Please design the plate that joins a balancing arm's turret to its slewing ring; 60 a year.

Datum: the slew axis, x to the rear, y sideways. Below is the ring's inner race: bore 190, outside 302, with room for M20 screws on a 230 circle at 22.5° and every 45° on. The outer race, 392 across, stays 15 mm lower and must turn freely.

Welded on top are:
- a box tube, x -265 to -115, 200 wide
- a 60 mm square cross tube in front of it, x -325 to -265
- a 12 mm rib on the centre line, back to x 124

A 12 mm air hose in a grommet for a 22 hole passes up at x -50, y 50. A fitter must reach the rotary fitting inside the ring's bore by hand. The arm pulls forward with 9.2 kN m.

The plate has to take a tilting moment into a precise ring, and be welded first. It is laser-cut from 20 mm S355. The ring's seat is cut 2 mm into the underside after welding and stress relief, so the weld's pull is machined away. The cut leaves a pilot of 189.8 mm that centres in the 190 bore.

A 300 mm disc lies on the race. A tongue 210 wide runs forward to x -325 and leaves 5 mm beside the box tube for its weld; 40 mm fillets join the two.

Only six of the eight screw places are used. At the other two a 30 mm screw head would reach x -121, under the tube's rear wall. They lie on the side that the load presses down.

A 70 mm hand hole and the 22 mm hose hole both stay inside the pilot, clear of the seat.

The model, in FreeCAD:

```python
"""Turret foot."""

import math
import FreeCAD as App
import Part
from FreeCAD import Vector

RING_BORE = 190
RING_INNER_PCD = 230
PILOT_PLAY = 0.2
EIGHT = [22.5 + 45 * k for k in range(8)]
FOOT_ANGLES = [a for a in EIGHT if abs(a - 180) > 30]
FOOT_D, FOOT_T, FOOT_SEAT, FOOT_SEAT_D, TONGUE_X, TONGUE_W = 300, 20, 2, 308, -325, 210
FEED_R, FEED_ANGLE, FEED_D = 71, 135, 22  # way of the feed hose
FOOT_HAND_HOLE, FOOT_HAND_AT = 70, (22, 51)  # for changing the rotary joint under the turret
TONGUE_CORNER_R = 3
TONGUE_BLEND_R = 40


def polar(diameter, angle, z=0):
    return Vector(diameter / 2 * math.cos(math.radians(angle)), diameter / 2 * math.sin(math.radians(angle)), z)


def half_section(*corners):
    """The face of a turned piece from its corners: (diameter, z)."""
    points = [Vector(d / 2, 0, z) for d, z in corners]
    return Part.Face(Part.makePolygon(points + points[:1]))


def turret_foot_blank():
    r, c, b = FOOT_D / 2, TONGUE_CORNER_R, TONGUE_BLEND_R
    half = TONGUE_W / 2

    # centre of the blend between the tongue's side and the round
    blend_y = half + b
    blend_x = -math.sqrt((r + b) ** 2 - blend_y ** 2)
    rim_x, rim_y = blend_x * r / (r + b), blend_y * r / (r + b)
    middle = (math.atan2(-blend_y, -blend_x) - math.pi / 2) / 2
    blend_mid = (blend_x + b * math.cos(middle), blend_y + b * math.sin(middle))
    corner_mid = (TONGUE_X + c - c * math.sqrt(0.5), half - c + c * math.sqrt(0.5))

    def tongue_side(side):
        """The edges from the round to the tongue's end, on the side of +y (1) or -y (-1)."""
        rim = Vector(rim_x, side * rim_y, 0)
        blend_end = Vector(blend_x, side * half, 0)
        corner_start = Vector(TONGUE_X + c, side * half, 0)
        corner_end = Vector(TONGUE_X, side * (half - c), 0)
        return [
            Part.Arc(rim, Vector(blend_mid[0], side * blend_mid[1], 0), blend_end).toShape(),
            Part.LineSegment(blend_end, corner_start).toShape(),
            Part.Arc(corner_start, Vector(corner_mid[0], side * corner_mid[1], 0), corner_end).toShape(),
        ]

    rim_arc = Part.Arc(Vector(rim_x, -rim_y, 0), Vector(r, 0, 0), Vector(rim_x, rim_y, 0)).toShape()
    tongue_end = Part.LineSegment(Vector(TONGUE_X, half - c, 0), Vector(TONGUE_X, c - half, 0)).toShape()
    plan = Part.Face(Part.Wire([rim_arc] + tongue_side(1) + [tongue_end] + tongue_side(-1)[::-1]))
    blank = plan.extrude(Vector(0, 0, FOOT_T))
    return blank.cut(Part.makeCylinder(FOOT_HAND_HOLE / 2, FOOT_T, Vector(*FOOT_HAND_AT, 0)))


foot = turret_foot_blank()

pilot = RING_BORE - PILOT_PLAY  # centres on the inner ring
seat = half_section((pilot - 2, 0), (FOOT_SEAT_D, 0), (FOOT_SEAT_D, FOOT_SEAT), (pilot, FOOT_SEAT), (pilot, 1))
foot = foot.cut(seat.revolve(Vector(0, 0, 0), Vector(0, 0, 1), 360))

holes = [Part.makeCylinder(22 / 2, FOOT_T - FOOT_SEAT, polar(RING_INNER_PCD, a, FOOT_SEAT)) for a in FOOT_ANGLES]
holes.append(Part.makeCylinder(FEED_D / 2, FOOT_T, polar(2 * FEED_R, FEED_ANGLE)))
for hole in holes:
    foot = foot.cut(hole)

result = foot.removeSplitter()
Part.show(result)
```
